A frameless motor, a brake and a strain-wave reducer share one shaft inside each of a robot arm's two large joints. Design that shaft. z = 0 is the front face of the reducer's wave generator.

- Wave generator: bore 9 mm, 12 mm long, with a flat 4.02 mm from the axis along its front 9 mm, kept on by a 1 mm circlip in front.
- Bearings 10 × 19 × 5 at z = 15 to 20 and 40 to 45. The shaft may touch only their inner rings, 12.9 mm across.
- Magnet ring: bore 26 mm, z = 19 to 39, bonded on.
- Brake disc: bore 8 mm with a flat 3.52 mm from the axis, z = 49 to 54.5.
- An encoder rod of 4 mm, turning 160 times slower, runs right through the middle.
- Motor torque 1.1 N·m at peak, brake 0.9 N·m, 800 rpm.
- 80 a year. Low inertia helps.

The rod through the middle leaves thin walls, so I want steel. Type 303 turns cleanly and doesn't rust.

The bore is 4.6 mm, with 0.3 mm round the rod. Diameters fall from the middle toward both ends: 26, 10, then 9 at the reducer and 8 at the brake. The wave generator and the bearings go on from their own ends, up to shoulders. The bearing shoulders are 12.5 mm, so they touch inner rings only. The circlip's groove is 8.6 mm across, as a standard 9 mm ring needs. In a groove 0.2 mm smaller the ring could sit loose, because its own free bore is about 8.4 mm.

Two milled flats carry the torque without keyways, which would leave half a millimetre of wall or less. At the brake's flat 1.2 mm of wall remains. The 0.9 N·m brake torque gives about 12 MPa there.

The drum under the magnets is 25.95 mm across and 18 mm long, which leaves a thin bond gap. Six 4.8 mm holes run through it and take out about 16 g of steel that would only add inertia.

The model, in build123d:

```python
"""Rotor shaft. The wave generator's front face, the brief's z = 0, is at z = 13 here."""

import math
from build123d import *

SPLINE_Z = 13
STATOR_Z = 32
STATOR_L = 20
BRAKE_Z = 61.5
K5 = 0.01
X, Y, Z = Vector(1, 0, 0), Vector(0, 1, 0), Vector(0, 0, 1)
DOWN = (Align.CENTER, Align.CENTER, Align.MAX)
CUT = Mode.SUBTRACT


def polar(r, angle):
    return r * math.cos(math.radians(angle)), r * math.sin(math.radians(angle))


def circle_of(pcd, count, z, start=0):
    return [(*polar(pcd / 2, start + 360 * k / count), z) for k in range(count)]


def facing(spot, way):
    """A place at spot whose z points along way."""
    way = Vector(way).normalized()
    return Plane(spot, x_dir=(X if abs(way.X) < 0.9 else Y).cross(way).cross(way) * -1, z_dir=way).location


def turned(*outline, mode=Mode.ADD):
    """Revolves an outline of (diameter, z) about z; a third number chamfers that corner."""
    spots, points = [Vector(c[0] / 2, c[1]) for c in outline], []
    for k, c in enumerate(outline):
        beside = (spots[k - 1], spots[(k + 1) % len(spots)])
        points += [spots[k] + (b - spots[k]).normalized() * c[2] for b in beside] if len(c) > 2 else [spots[k]]
    revolve(Face(Wire.make_polygon([(p.X, 0, p.Y) for p in points])), Axis.Z, mode=mode)


def block(xs, ys, zs, mode=Mode.ADD):
    with Locations((sum(xs) / 2, sum(ys) / 2, sum(zs) / 2)):
        Box(*(abs(b - a) for a, b in (xs, ys, zs)), mode=mode)


def drill(spots, way, d, depth, lead_in=0.0):
    """Holes in a face that looks along way."""
    with Locations(*(facing(p, way) for p in spots)):
        Cylinder(d / 2, depth, align=DOWN, mode=CUT)
        if lead_in:
            Cone(d / 2, d / 2 + lead_in, lead_in, align=DOWN, mode=CUT)


ROTOR_BEARINGS = (STATOR_Z - 4, STATOR_Z + STATOR_L + 1)

first, second = ROTOR_BEARINGS
with BuildPart() as shaft:
    turned((4.6, SPLINE_Z - 3), (8.98, SPLINE_Z - 3, 0.4), (8.98, SPLINE_Z - 1.1), (8.6, SPLINE_Z - 1.1), (8.6, SPLINE_Z), (8.98, SPLINE_Z), (8.98, SPLINE_Z + 12), (10 + K5, SPLINE_Z + 12, 0.2), (10 + K5, first + 5), (12.5, first + 5), (12.5, first + 6),
           (25.95, first + 6, 0.5), (25.95, second - 1, 0.5), (12.5, second - 1), (12.5, second), (10 + K5, second), (10 + K5, second + 6, 0.3), (7.98, second + 6), (7.98, BRAKE_Z + 7, 0.4), (4.6, BRAKE_Z + 7))
    block((4, 6), (-5, 5), (SPLINE_Z - 3, SPLINE_Z + 9.5), CUT)
    block((3.5, 6), (-5, 5), (BRAKE_Z - 0.5, BRAKE_Z + 7), CUT)
    drill(circle_of(19, 6, second - 1), Z, 4.8, second - first - 7)

result = shaft.part
```
